- Last wheel of a clockwork train. It drives a worm that spins an air vane, 14 turns for each of its own.
- Worm: steel, three starts, right-handed, normal module 0.5, 20°, lead angle 30°, pitch diameter 3.0 mm. Its axis is square to the wheel's, 13.62 mm away.
- Arbor seat: 2.52 mm across, 8 long, ending at a 3 mm shoulder (datum). The worm's axis passes 1 mm from the shoulder, over the seat.
- A fixed plate stands 8.15 mm from the shoulder.
- The arbor floats 0.3 mm endways.
- Runs at up to 180 rev/min with 2.2 N mm; 5 N mm if overwound and blocked.
- 60 a year, oiled, indoors.

Fourteen turns from three starts need 42 teeth. With the axes square, the teeth slant at the worm's 30°, which makes the pitch diameter 42 × 0.5 / cos 30° = 24.25 mm, and the centre distance comes out at 13.62.

I keep the wheel a plain cylinder, hobbed at that angle. A throated wheel would have to sit exactly on the worm's axis, and this arbor floats 0.3 mm. Contact is only a small spot, but the worst tooth load is 5/12.1 = 0.4 N.

The teeth are 2 mm wide, centred on the worm when the face stops on the shoulder. So thin a disc would wobble on a 2.5 mm seat, so a hub 5.5 mm across makes the bore 7 mm long and still clears the plate.

On the toothed face the bore's mouth is broken by only 0.05 mm. A 0.3 mm chamfer would open it to 3.1 mm, and the 3 mm shoulder, whose edge is broken 0.1 mm, would sink 0.15 mm into it. At 2.6 mm across, the mouth leaves a ring 0.1 mm wide that stops on the shoulder's flat, which reaches out to 2.8 mm. The arbor's seat has a 0.1 mm bevel of its own to start the press, and the hub's end keeps a 0.3 mm chamfer.

Brass runs well on the steel worm. Five 5.5 mm holes take out about a quarter of the disc and leave a rim nearly 3 mm deep.

CAD program (FreeCAD, mm):

```python
"""Worm wheel."""

import math
import FreeCAD as App
import Part
from FreeCAD import Vector


def sin(angle):
    return math.sin(math.radians(angle))


def cos(angle):
    return math.cos(math.radians(angle))


def tan(angle):
    return math.tan(math.radians(angle))


def polar(radius, angle):
    return Vector(radius * cos(angle), radius * sin(angle), 0)


LEAD_IN = 0.3
FACE_BREAK = 0.05  # at the toothed face, so small that the face still stops on the arbor's shoulder
MODULE = 0.5
PRESSURE_ANGLE = 20
BACKLASH = 0.05
WORM_WHEEL_TEETH = 42
LEAD_ANGLE = 30
WHEEL_T = 2
WHEEL_HUB_D = 5.5
WHEEL_HUB_L = 7
CROSSINGS = 5
WORM_WHEEL_D = WORM_WHEEL_TEETH * MODULE / cos(LEAD_ANGLE)
SEAT_D = 2.5


def mouths(part, bore):
    """The edges at both ends of a bore."""
    return [e for e in part.Edges if isinstance(e.Curve, Part.Circle) and abs(e.Curve.Radius - bore / 2) < 0.001 and e.isClosed()]


def tip_radius(teeth, helix=0):
    return MODULE * (teeth / cos(helix) / 2 + 1)


def gear_wire(teeth, helix=0):
    """Involute teeth, the first one on +x."""
    pitch, pressure = MODULE * teeth / cos(helix) / 2, math.atan(tan(PRESSURE_ANGLE) / cos(helix))
    base, tip = pitch * math.cos(pressure), tip_radius(teeth, helix)
    root = tip - 2.25 * MODULE
    half = math.pi / 2 / teeth - BACKLASH / 2 / pitch + math.tan(pressure) - pressure
    flank = [(r, math.degrees(half - math.tan(math.acos(base / r)) + math.acos(base / r))) for r in (root, (root + tip) / 2, tip)]
    edges = []
    for k in range(teeth):
        turn = 360 * k / teeth
        up = [polar(r, turn - a) for r, a in flank]
        down = [polar(r, turn + a) for r, a in reversed(flank)]
        gap = (down[-1], polar(root, turn + 180 / teeth), polar(root, turn + 360 / teeth - flank[0][1]))
        for arc in (up, (up[-1], polar(tip, turn), down[0]), down, gap):
            edges.append(Part.Arc(*arc).toShape())
    return Part.Wire(edges)


def crossing(teeth):
    """The circle on which a wheel's lightening holes lie, and their diameter."""
    return round(MODULE * teeth * 0.28, 1), round(MODULE * teeth * 0.54) / 2


WORM_WHEEL_TWIST = math.degrees(WHEEL_T * tan(LEAD_ANGLE) / (WORM_WHEEL_D / 2))

# Toothed rim, swept up the axis and turned by a helix
sweep = Part.BRepOffsetAPI.MakePipeShell(Part.makePolygon([Vector(0, 0, 0), Vector(0, 0, WHEEL_T)]))
sweep.setAuxiliarySpine(Part.makeHelix(360 / WORM_WHEEL_TWIST * WHEEL_T, WHEEL_T, 1), True, 0)
sweep.add(gear_wire(WORM_WHEEL_TEETH, helix=LEAD_ANGLE))
sweep.build()
sweep.makeSolid()
gear = sweep.shape()

# Hub and bore
gear = gear.fuse(Part.makeCylinder(WHEEL_HUB_D / 2, WHEEL_HUB_L - WHEEL_T, Vector(0, 0, WHEEL_T)))
gear = gear.cut(Part.makeCylinder(SEAT_D / 2, WHEEL_HUB_L + 2, Vector(0, 0, -1)))
gear = gear.makeChamfer(LEAD_IN, [e for e in mouths(gear, SEAT_D) if e.CenterOfMass.z > WHEEL_T])
gear = gear.makeChamfer(FACE_BREAK, [e for e in mouths(gear, SEAT_D) if e.CenterOfMass.z < WHEEL_T / 2])

# Lightening holes
circle_r, hole_d = crossing(WORM_WHEEL_TEETH)
for k in range(CROSSINGS):
    centre = polar(circle_r, 360 * k / CROSSINGS)
    gear = gear.cut(Part.makeCylinder(hole_d / 2, WHEEL_T + 2, centre - Vector(0, 0, 1)))

result = gear
Part.show(result)
```
